- Carries the gold foil of a sputter coater, feeds it with up to -1.6 kV and takes up its heat.
- Datum: back face, on the axis; distances forward in mm.
- Behind it: a PTFE insulator, 58 across, with two pockets 3.6 wide and 3.5 deep, 18 to each side of the axis. They take up torque.
- An M4 stud reaches 7 forward. Its nut and spring washer, 4.1 high together, pull the stack tight with about 700 N.
- Foil 54 × 0.1 lies flat at 8. A ring holds it by the edge: internal thread M56 × 1 from 0.6 to 5.1, narrowing to 54.3 at the front.
- Heat: 28 W for 3 minutes from 25 °C, staying under 140 °C. Hardly any leaves through the insulator.
- Low-pressure argon. Quantity: 200 a year.

With PTFE behind it, this disc has to store the heat of a run. In copper it weighs 167 g and holds 64 J/K, so 28 W × 180 s warms it by 79 K, to about 104 °C. The same disc in aluminium would rise by some 112 K and end almost at the limit. Copper also spreads the heat evenly under the foil.

It is turned, with seat, thread and recess in one chucking. The front is 54 mm across for the foil and widens by a cone to the M56 × 1 thread, which follows the ring's narrowing bore.

Nut and washer sit in a recess 11 mm wide and 5.5 deep. The stud then ends 1 mm behind the foil. The washer presses on the 2.5 mm floor left under it with about 22 MPa.

Two 3 mm holes in the back, 5 mm deep, take pins for the insulator's pockets, so the ring can be unscrewed without twisting the stud.

The part in FreeCAD (millimetres):

```python
"""Cathode. Here z = 0 is the front face, where the foil lies, and z rises to the back face, the brief's datum, at z = 8."""

from math import cos, radians, sin
import FreeCAD as App
import Part
from FreeCAD import Vector

CATHODE_THREAD, CATHODE_T, CATHODE_NOSE, CATHODE_HOLE, CATHODE_SINK_D, CATHODE_SINK_H = 56, 8, 3, 4.2, 11, 5.5
CATHODE_PIN_D = 3
CATHODE_PIN_IN = 5
CATHODE_PIN_CIRCLE = 36
TARGET_D = 54
RELIEF = 2
THREAD_LEAD = 0.7


def drum(d, z0, z1, x=0, y=0):
    return Part.makeCylinder(d / 2, z1 - z0, Vector(x, y, z0))


def taper(d0, d1, z0, z1):
    return Part.makeCone(d0 / 2, d1 / 2, z1 - z0, Vector(0, 0, z0))


def rims(shape, d, *heights):
    """The round edges of that diameter at those heights."""
    return [e for e in shape.Edges
            if isinstance(e.Curve, Part.Circle)
            and abs(2 * e.Curve.Radius - d) < 0.01
            and any(abs(e.Curve.Center.z - z) < 0.01 for z in heights)]


def circle(d, count, start=0):
    return [(d / 2 * cos(radians(start + 360 * k / count)), d / 2 * sin(radians(start + 360 * k / count))) for k in range(count)]


CATHODE_PINS = circle(CATHODE_PIN_CIRCLE, 2, 90)

cathode = drum(TARGET_D, 0, RELIEF).multiFuse([
    taper(TARGET_D, CATHODE_THREAD, RELIEF, CATHODE_NOSE),
    drum(CATHODE_THREAD, CATHODE_NOSE, CATHODE_T),
]).removeSplitter()
cathode = cathode.makeChamfer(THREAD_LEAD, rims(cathode, CATHODE_THREAD, CATHODE_T))
cathode = cathode.cut(drum(CATHODE_HOLE, 0, CATHODE_T))
cathode = cathode.cut(drum(CATHODE_SINK_D, 0, CATHODE_SINK_H))
for x, y in CATHODE_PINS:
    cathode = cathode.cut(drum(CATHODE_PIN_D, CATHODE_T - CATHODE_PIN_IN, CATHODE_T, x, y))

result = cathode
Part.show(result)
```
